This part is the fixed pivot of a slider's camera head: the head swings, tilts and locks on it. Heights are from the pivot's centre.

The head grips a sphere of 22 mm, with a seat 3 to 5 mm below the centre and a cup from 6.2 to 9 mm above it. When the head folds by 90 degrees, a slot 11.4 mm wide passes over whatever joins the sphere to the carriage, and close to the pivot the folded head comes down to -18.

The carriage has a flat seat at -22, on a boss 17 mm wide. In the seat is a pocket 11.3 mm round, 8.75 mm across two flats and 1.9 mm deep. An M5 screw comes up through it and reaches 7.8 mm above the seat.

Locked, the head can bring 3.5 Nm in any direction, panning included, and the grip presses with 700 N. The sphere must slide smoothly and stay free of rust outdoors. Every gram counts. 4,000 a year.

A sphere and a stem on one axis are turning work. I use 6061-T6 for its weight and anodise it for wear and weather.

The ball is 21.96 mm in diameter, 0.02 mm under the seat's radius, and cut flat at +9, where the cup's grip ends. The stem is 11 mm, which leaves 0.2 mm on each side in the head's slot. Its weakest section is where the M5 thread hollows it: 3500 Nmm / 125 mm³ = 28 MPa, a tenth of yield. The stem is blended by 1.5 mm at the flange, but by only 0.5 mm at the ball. Where the slot cuts the top of the seat it is 11.64 mm wide, and a blend of 1.5 mm would be 11.76 mm there, so it would foul the slot's edges by 0.06 mm on each side as the head folds. The blend of 0.5 mm stays within 11.5 mm. Its tighter corner roughly doubles the stress at the ball, to about 60 MPa, which is still under a quarter of yield.

A 17 mm flange, 1.2 mm thick, spreads the tilting load on the carriage's seat and stays well under the folded head. Below it a tenon with two milled flats, 8.5 mm apart, takes the panning torque, which keeps it off the screw.

The thread is 11 mm deep, and the screw fills 9.5 mm of it. From the top, a hole of 12 mm by 15 mm deep saves 4.6 g, though it thins the ball's rim to 0.3 mm at the flat.

The part in build123d (millimetres):

```python
"""Ball stud."""

import math
from build123d import *

CUT = Mode.SUBTRACT
BALL_Z = 23
RECESS_FLOOR = 1
TENON_FLATS = 8.5
TENON_H = 1.7
BALL_D, BALL_FLAT, STEM_D, STUD_FLANGE, STUD_FLANGE_T, STUD_BLEND, STUD_EDGE = 22, 9, 11, 17, 1.2, 1.5, 0.8
STUD_NECK_BLEND = 0.5  # at the ball, where a larger one would foul the head's slot


def outline(points, plane=Plane.XY):
    """A closed sketch through points; an entry of two points is an arc through the first to the second."""
    edges, here = [], points[0]
    for step in [*points[1:], points[0]]:
        if isinstance(step[0], tuple):
            edges.append(Edge.make_three_point_arc(here, *step))
            here = step[1]
        elif step != here:
            edges.append(Edge.make_line(here, step))
            here = step
    with BuildSketch(plane) as sketch:
        add(Face(Wire(edges)))
    return sketch.sketch


def turned(points, mode=Mode.ADD):
    """Revolves an outline of (radius, height) about Z."""
    revolve(outline(points, Plane.XZ).faces(), Axis.Z, mode=mode)


def rounds(places, d, z0, z1, draft=0, mode=Mode.ADD, plane=Plane.XY):
    """Round bosses or holes of diameter d at z0, which narrow toward z1 by the draft."""
    far = d / 2 - abs(z1 - z0) * math.tan(math.radians(draft))
    with Locations(*[plane.location * Pos(x, y, (z0 + z1) / 2) for x, y in places]):
        if draft:
            Cone(*((d / 2, far) if z1 > z0 else (far, d / 2)), abs(z1 - z0), mode=mode)
        else:
            Cylinder(d / 2, abs(z1 - z0), mode=mode)


def pads(places, size, z0, z1, taper=0, mode=Mode.ADD, plane=Plane.XY):
    """Pads or pockets of size (length, width, corner radius) at z0, which narrow toward z1 by the taper."""
    length, width, radius = size
    high = abs(z1 - z0)
    with BuildPart(mode=Mode.PRIVATE) as pad:
        if radius:
            with BuildSketch():
                RectangleRounded(length, width, radius)
            extrude(amount=high)
            if taper:
                draft(pad.faces().filter_by(Axis.Z, reverse=True), Plane.XY, taper)
        else:
            lean = high * math.tan(math.radians(taper))
            with Locations((0, 0, high / 2)):
                Wedge(length, high, width, lean, lean, length - lean, width - lean, rotation=(90, 0, 0))
    add([plane.location * Pos(x, y, z0) * Rot(180 * (z1 < z0), 0, 0) * pad.part for x, y in places], mode=mode)


def pair(x, y=0):
    return [(x, y), (-x, y)]


CENTRE = [(0, 0)]


def tapped(places, d, pitch, z, depth):
    """Blind tapped holes from z, drilled two pitches deeper; a negative depth runs down."""
    rounds(places, d, z, z + depth, mode=CUT)
    rounds(places, d - pitch, z, z + depth + math.copysign(2 * pitch, depth), mode=CUT)


def on_ball(z, r=BALL_D / 2):
    return (math.sqrt(r * r - z * z), z)


STUD_SEAT, STUD_BALL_R = RECESS_FLOOR - BALL_Z, BALL_D / 2 - 0.02
STUD_NECK = -math.sqrt(STUD_BALL_R ** 2 - STEM_D ** 2 / 4)
STUD_THREAD_L, STUD_HOLLOW = 11, (12, 15)  # the ball is drilled to save weight

stem, flange, foot = STEM_D / 2, STUD_SEAT + STUD_FLANGE_T, STUD_SEAT - TENON_H
with BuildPart() as stud:
    turned([(0, foot), (stem, foot), (stem, STUD_SEAT), (STUD_FLANGE / 2, STUD_SEAT), (STUD_FLANGE / 2, flange),
            (stem, flange), (stem, STUD_NECK), ((STUD_BALL_R, 0), on_ball(BALL_FLAT, STUD_BALL_R)), (0, BALL_FLAT)])
    for z, blend in ((flange, STUD_BLEND), (STUD_NECK, STUD_NECK_BLEND)):
        fillet([e for e in stud.edges().filter_by(GeomType.CIRCLE) if abs(e.radius - stem) < 0.01 and abs(e.center().Z - z) < 0.01], blend)
    fillet(stud.edges().filter_by(GeomType.CIRCLE).filter_by_position(Axis.Z, flange - 0.01, flange + 0.01).sort_by(SortBy.RADIUS)[-1], STUD_EDGE)
    pads(pair(TENON_FLATS / 2 + 2), (4, STEM_D, 0), foot, STUD_SEAT, mode=CUT)
    tapped(CENTRE, 5, 0.8, foot, STUD_THREAD_L)
    rounds(CENTRE, STUD_HOLLOW[0], BALL_FLAT - STUD_HOLLOW[1], BALL_FLAT, mode=CUT)

result = stud.part
```
